Needed: 100 brackets a year to hold a small vacuum switch on the inside of a stainless equipment box.

The origin lies on the wall's inner face, midway between two wall holes; x runs along the switch, z away from the wall.
- Wall holes for M3 screws at (0, ±4.5). The nuts go on inside.
- The switch's end face stands at x 11.5 and the switch extends toward +x. It is 16 mm wide and lies between z 3 and z 26.5.
- Two M2 threads, 9 mm deep, enter that end face at y ±5.25, z 13.
- Between them, at y 0, z 13, sits a slotted set screw 4.5 mm in diameter. It stands 1.5 to 3.5 mm out of the end face, depending on its setting. A technician turns it from the −x side with the switch mounted.
- Switch and fitting weigh 75 g, centred 30 mm from the end face; shipping shocks are 2 g.
- Air reaches 60 °C, and the part gets no paint.

The wall and the switch's end face stand at right angles, so one bend joins them. The bracket is an angle 17 mm wide, laser cut and folded from 1.5 mm 304 stainless, which needs no paint.

The leg on the wall is 18 mm long, with two 3.4 mm holes. The upright is 19 mm high and has two 2.4 mm holes for the M2 screws, with a 5 mm hole between them. The set screw stands in that hole with 0.25 mm of room all round. Its slotted end lies between flush with the sheet and 2 mm proud of it, so a screwdriver turns it without loosening anything.

The row of three holes is the weakest line of the upright: 17 − 2 × 2.4 − 5 = 7.2 mm of metal, a section modulus of 2.7 mm³. At 2 g the switch pulls with 1.5 N at 30 mm, which gives about 17 MPa, far below yield. The sheet could be thinner for strength. The free corners are rounded to 1 mm.

The model, in CadQuery:

```python
"""Switch bracket."""

import cadquery as cq

SHEET = 1.5
CORNER_R = 2
CLEAR = {2: 2.4, 3: 3.4, 4: 4.5}  # ISO 273
SWITCH_SCREWS = 9
SWITCH_OFF = 11.5
SWITCH_AXIS = 13
ANGLE_SIZE, END_SCREWS, ADJUSTER_D = (18, 17, 19), 10.5, 4.5

SWITCH_WALL = [(0, -SWITCH_SCREWS / 2), (0, SWITCH_SCREWS / 2)]
ADJUSTER = cq.Workplane("YZ", origin=(SWITCH_OFF, 0, SWITCH_AXIS))
SWITCH_END = [(-END_SCREWS / 2, 0), (END_SCREWS / 2, 0)]

foot, wide, high = ANGLE_SIZE
inside = SWITCH_OFF - SHEET
p = (
    cq.Workplane("XZ")
    .polyline(
        [
            (SWITCH_OFF, 0),
            (SWITCH_OFF, high),
            (inside, high),
            (inside, SHEET),
            (SWITCH_OFF - foot, SHEET),
            (SWITCH_OFF - foot, 0),
        ]
    )
    .close()
    .extrude(wide / 2, both=True)
)
p = p.edges(cq.selectors.NearestToPointSelector((inside, 0, SHEET))).fillet(SHEET)
p = p.edges(cq.selectors.NearestToPointSelector((SWITCH_OFF, 0, 0))).fillet(2 * SHEET)
p = p.edges("(|Z and <X) or (|X and >Z)").fillet(CORNER_R / 2)

p = (
    p.copyWorkplane(cq.Workplane("XY", origin=(0, 0, SHEET)))
    .pushPoints(SWITCH_WALL)
    .hole(CLEAR[3])
)
p = p.copyWorkplane(ADJUSTER).pushPoints(SWITCH_END).hole(CLEAR[2])
p = p.copyWorkplane(ADJUSTER).pushPoints([(0, 0)]).hole(ADJUSTER_D + 0.5)

result = p
```
